- Carries the motor, the potentiometer and the lower ends of the gear shafts in a small servo.
- Datum: middle of the 40.5 × 20 mm footprint, z up from the lower face. The cover meets it at z 11.7.
- Motor: can 17 mm across, x 10.45, front face z 7. Its 3.8 mm pinion (z 9.2 to 11) meshes with a 15.9 mm wheel at x 1.15, z 9.6 to 10.9.
- On the motor's axis a 1.5 mm gear pin starts at z 14.35. Its gear rests at z 16, and a 7.2 mm bore of that gear turns below.
- Bush 6 × 1.9 mm, x 1.15, top at z 9.6.
- Ball bearing, 6 mm bore, x −10, z 11.4 to 13.9: 200 N sideways.
- Potentiometer 11 mm square, top at z 6.8, x −10. Its 2.8 mm shaft rises through the bearing.
- A leaf spring presses the potentiometer up. Its 2 × 5 mm screw is at x −2, its seat at z 1.5.
- Under the lower face lie two aluminium rings, each 4.5 mm high, to be piloted from inside. The board within them, top at z −5.4, must be kept down.
- Four 2 mm screws pass through on 36 × 15.5 mm.
- 50,000 a year.

Seats for motor, bush, bearing and pin must stay in line, so one moulding in PC holds them all. Its core forms the motor pocket and the through holes.

The short pin has to stand above a turning pinion. A hood 6.6 mm across covers the pinion and holds the pin's foot in a blind hole. It clears the gear's 7.2 mm bore by 0.3 mm. The hood is cut away on the side facing the wheel, so that pinion and wheel can mesh.

The bearing sits on a hollow boss of 6.01 mm, a light push fit, with a hole of about 3 mm for the potentiometer's shaft. At its foot, 7 mm across less a cut for the wheel, 200 N × 3.25 mm gives about 23 MPa, against 60 for PC. Five ribs back it as well.

The pocket is 17.1 mm wide, with a cone at its end for the can's shoulder. Small crush ribs, each 0.04 mm tight, keep the potentiometer from turning.

CAD program (build123d, mm):

```python
"""Middle case. Heights count from the floor under the servo: the brief's z 0 is middle_z, 14 mm up."""

from collections import namedtuple
from math import radians, sin
from build123d import *

case_l, case_w, corner_r = 40.5, 20, 1.5
draft = 0.5
band_z = 5
ring_h = 4.5
seam_z = 25.7
middle_z = band_z + 2 * ring_h
wall = 1.25
inner_l, inner_w = 38.3, case_w - 2 * wall
screw_pitch = (36, 15.5)
screw_hole_d = 2.2
screw_pilot_d = 1.7
post_r = 2.15
output_x = -10
output_centres, train_centres = 11.15, 9.3
middle_x = output_x + output_centres
motor_x = middle_x + train_centres
well_r = 8.95
deck_z, deck_t, wheel_room = 23.4, 1.7, 0.2
roof_z = deck_z - deck_t
lip_t, lip_h, lip_x, lip_l = 1.1, 0.9, 14.4, 2
hood_d, hood_z, chamber_d, chamber_z, window_x = 6.6, 30, 4.55, 27.2, 1.1
shoulder_d, collar_d, bay_x, bay_post_r = 7, 7.6, 4, 2.35
braces, brace_t, brace_r, brace_z = 5, 1.3, 8.3, 25  # ribs behind the lower bearing's boss
finger_xs, key_xs, finger_t, finger_y = (-13.5, -1.5), (-13.5, -6.5), 1.3, 7.3
key_gap, crush, crush_w, crush_lead_in = 0.15, 0.04, 0.5, 0.8  # crush ribs that grip the potentiometer
Gear = namedtuple("Gear", "module teeth shift z face coat swell", defaults=[0, 0])
tip_cut = 0.04
nylon_swell = 0.03  # more backlash for the nylon wheel, which grows in damp air
first_wheel = Gear(0.3, 52, -0.5, 23.6, 1.3, swell=nylon_swell)
bush_d, bush_l, bush_wall, bush_floor = 6, 1.9, 1.2, 1  # brass seats of the middle pin, and their bosses
bush_press = 0.03
bush_proud = 0.2
bush_chamfer = 0.15
bush_z = first_wheel.z - bush_l
Pin = namedtuple("Pin", "x d z length")
short_pin = Pin(motor_x, 1.5, 28.35, 8)
pin_press = 0.01
pin_lead_in = 0.15
Bearing = namedtuple("Bearing", "bore outside width z")
upper, lower = (Bearing(6, 10, 2.5, z) for z in (35.3, 25.4))  # MR106, open
plastic_press = 0.01
motor_d = 17
motor_shoulder = 1
motor_play = 0.1
motor_z = 21  # its front face
pot_w = 11
pot_h = 4.5
pot_z = 16.3
pot_bush_d = 5
pot_shaft_d = 2.8
retainer_x = -2
retainer_t = 0.35
retainer_pilot_l = 5.2
leaf_l = 8.8
leaf_angle = 5
retainer_z = pot_z - retainer_t - leaf_l * sin(radians(leaf_angle))
board_z = 7.8
board_t = 0.8
board_play = 0.2
UP = (Align.CENTER, Align.CENTER, Align.MIN)
DOWN = (Align.CENTER, Align.CENTER, Align.MAX)
output_axis, middle_axis, motor_axis = (Axis((x, 0, 0), (0, 0, 1)) for x in (output_x, middle_x, motor_x))
screw_places = [(sx * screw_pitch[0] / 2, sy * screw_pitch[1] / 2) for sx in (-1, 1) for sy in (-1, 1)]


def level(z):
    return Plane.XY.offset(z)


def tip_d(gear):
    return gear.module * (gear.teeth + 2 + 2 * gear.shift) - tip_cut


def bush_seat(z, way):
    """The blind hole for a pin bush, with its lead-in, from its mouth at z upward (1) or downward (-1)."""
    r, end_z = (bush_d - bush_press) / 2, z + way * (bush_l - bush_proud)
    with BuildSketch(Plane.XZ.shift_origin((middle_x, 0, 0))) as profile:
        Polygon((0, z), (r + bush_chamfer, z), (r, z + way * bush_chamfer), (r, end_z), (0, end_z), align=None)
    return profile.sketch


def corner_posts(z, sides=(-1, 1), r=post_r):
    """The screw posts, run into the corners of the case."""
    with BuildSketch(level(z)) as posts:
        with Locations([(x + 1.5 * x / abs(x), y + 1.5 * y / abs(y)) for x, y in screw_places if x / abs(x) in sides]):
            RectangleRounded(2 * r + 3, 2 * r + 3, r)
    return posts.sketch


def bay_outline(z):
    """The room for potentiometer and board, between the screw posts and the motor's wall."""
    with BuildSketch() as bay:
        with Locations((wall - case_l / 2, 0)):
            Rectangle(bay_x + case_l / 2 - wall, inner_w, align=(Align.MIN, Align.CENTER))
        with Locations((motor_x, 0)):
            Circle((motor_d + motor_play) / 2 + wall, mode=Mode.SUBTRACT)
        add(corner_posts(0, [-1], bay_post_r), mode=Mode.SUBTRACT)
        fillet([v for v in bay.vertices() if v.X > bay_x - 0.1 or abs(v.Y) > inner_w / 2 - 0.1 or v.X < wall - case_l / 2 + 0.1], 0.5)
    return bay.sketch.translate((0, 0, z))


def pinion_chamber():
    """Takes the motor's bush and pinion, under the hood."""
    with BuildPart() as chamber:
        with BuildSketch(level(motor_z)):
            with Locations((motor_x, 0)):
                Circle(chamber_d / 2)
        extrude(amount=chamber_z - motor_z, taper=draft)
    return chamber.part


pocket_r, bay_h, key_z = (motor_d + motor_play) / 2, roof_z - middle_z, pot_z + pot_h / 3
with BuildPart() as case:
    with BuildSketch(level(middle_z)):
        RectangleRounded(case_l, case_w, corner_r)
    extrude(amount=seam_z - middle_z, taper=draft)
    # Gear deck, sunk inside a rim whose lips pilot the cover
    with BuildSketch(level(deck_z)):
        with Locations((output_x + 2, 0)):
            Rectangle(inner_l / 2 - output_x - 2.1, inner_w - 0.1, align=(Align.MIN, Align.CENTER))
        with Locations((output_x, 0)):
            Circle(well_r - 0.05 - lip_t)
        add(corner_posts(0, [1]), mode=Mode.SUBTRACT)
    extrude(amount=seam_z - deck_z, mode=Mode.SUBTRACT)
    with BuildSketch(level(deck_z)):
        with Locations((output_x, 0)):
            Circle(well_r - 0.05)
            Circle(well_r - 0.05 - lip_t, mode=Mode.SUBTRACT)
        with Locations((output_x + 1, 0)):
            Rectangle(case_l, case_l, align=(Align.MIN, Align.CENTER), mode=Mode.SUBTRACT)
        with Locations((lip_x, 0)), GridLocations(0, inner_w - 0.1 - lip_t, 1, 2):
            Rectangle(lip_l, lip_t)
    extrude(amount=seam_z + lip_h - deck_z)
    chamfer(case.faces().group_by(Axis.Z)[-1].edges(), 0.25)
    # Hollow boss for the lower bearing with its braces, and the hood that carries the short pin
    with BuildSketch(Plane.XZ.shift_origin((output_x, 0, 0))):
        seat, top = (lower.bore + plastic_press) / 2, lower.z + lower.width
        Polygon((0, deck_z), (shoulder_d / 2 + 0.04, deck_z), (shoulder_d / 2, lower.z), (seat, lower.z), (seat, top - 0.3), (seat - 0.2, top), (0, top), align=None)
    revolve(axis=output_axis)
    with BuildSketch(level(deck_z)):
        with Locations((output_x, 0)), PolarLocations(brace_r, braces, 90, 180, endpoint=True):
            Rectangle(brace_r - seat + 0.2, brace_t, align=(Align.MAX, Align.CENTER))
    extrude(amount=brace_z - deck_z, taper=draft)
    with BuildSketch(level(deck_z)):
        with Locations((middle_x, 0)):
            Circle(tip_d(first_wheel) / 2 + wheel_room)
    extrude(amount=lower.z - deck_z, mode=Mode.SUBTRACT)
    with BuildSketch(level(deck_z)):
        with Locations((motor_x, 0)):
            Circle(hood_d / 2)
            with Locations((-window_x, 0)):
                Rectangle(hood_d, hood_d, align=(Align.MAX, Align.CENTER), mode=Mode.SUBTRACT)
    extrude(amount=hood_z - deck_z, taper=draft)
    with BuildSketch(level(chamber_z)):
        with Locations((motor_x, 0)):
            Circle(chamber_d / 2 - 0.08)
    extrude(amount=hood_z - chamber_z, taper=draft)
    # Bay, boss under the bush, and motor pocket
    extrude(bay_outline(roof_z), amount=-bay_h, taper=-draft, mode=Mode.SUBTRACT)
    with Locations((middle_x, 0, bush_z - bush_floor)):
        Cylinder(bush_d / 2 + bush_wall, roof_z - bush_z + bush_floor, align=UP)
    with BuildSketch(Plane.XZ.shift_origin((motor_x, 0, 0))):
        knee = motor_shoulder - 0.05
        Polygon((0, middle_z), (pocket_r + 0.07, middle_z), (pocket_r, motor_z - knee), (pocket_r - knee, motor_z), (0, motor_z), align=None)
    revolve(axis=motor_axis, mode=Mode.SUBTRACT)
    # Collar and ribs that seat the potentiometer, and the retainer's boss
    with Locations((output_x, 0, roof_z)):
        Cylinder(collar_d / 2, roof_z - pot_z - pot_h, align=DOWN)
    with BuildSketch(level(roof_z)):
        with Locations([(x, side * (pot_w / 2 + key_gap + 1.8)) for x in key_xs for side in (-1, 1)]):
            Rectangle(finger_t + 0.2, 3.6)
    extrude(amount=key_z - roof_z, taper=draft)
    with BuildSketch(*[Plane.YZ.offset(x) for x in key_xs]):
        crest, foot = pot_w / 2 - crush, pot_w / 2 + key_gap + 0.1
        Polygon((crest, roof_z), (crest, key_z + crush_lead_in), (foot, key_z), (foot, roof_z), align=None)
        mirror(about=Plane.YZ)
    extrude(amount=crush_w / 2, both=True)
    with BuildSketch(level(roof_z)):
        with Locations((retainer_x - post_r, 0)):
            RectangleRounded(motor_x - pocket_r - 0.3 - retainer_x + post_r, 2 * post_r, 0.5, align=(Align.MIN, Align.CENTER))
    extrude(amount=retainer_z + retainer_t - roof_z, taper=draft)
    # Ribs that run on as fingers: they pilot the rings and keep the board down
    with BuildSketch(level(roof_z)):
        with Locations([(x, side * (finger_y + 0.9)) for x in finger_xs for side in (-1, 1)]):
            Rectangle(finger_t + 0.2, 2.1)
    extrude(amount=-bay_h, taper=draft)
    with BuildSketch(level(middle_z)):
        with Locations([(x, side * (finger_y + inner_w / 2 - 0.05) / 2) for x in finger_xs for side in (-1, 1)]):
            Rectangle(finger_t, inner_w / 2 - 0.05 - finger_y)
    extrude(amount=board_z + board_t + board_play - middle_z, taper=draft)
    # Holes
    add(pinion_chamber(), mode=Mode.SUBTRACT)
    with BuildSketch(Plane.XZ.shift_origin((output_x, 0, 0))):
        bush, shaft = pot_bush_d / 2 + 0.05, pot_shaft_d / 2 + 0.1
        Polygon((0, pot_z + pot_h), (bush + 0.3, pot_z + pot_h), (bush, pot_z + pot_h + 0.3), (bush, roof_z), (shaft + 0.07, roof_z), (shaft, top), (0, top), align=None)
    revolve(axis=output_axis, mode=Mode.SUBTRACT)
    revolve(bush_seat(deck_z, -1), middle_axis, mode=Mode.SUBTRACT)
    with Locations((motor_x, 0, hood_z)):
        CounterSinkHole((short_pin.d - pin_press) / 2, short_pin.d / 2 + pin_lead_in, hood_z - short_pin.z, 90)
    with BuildSketch(level(retainer_z + retainer_t)):
        with Locations((retainer_x, 0)):
            Circle(screw_pilot_d / 2)
    extrude(amount=retainer_pilot_l, taper=draft, mode=Mode.SUBTRACT)
    with BuildSketch(level(middle_z)):
        with Locations(screw_places):
            Circle(screw_hole_d / 2 + 0.05)
    extrude(amount=seam_z - middle_z, taper=draft, mode=Mode.SUBTRACT)

result = case.part
```
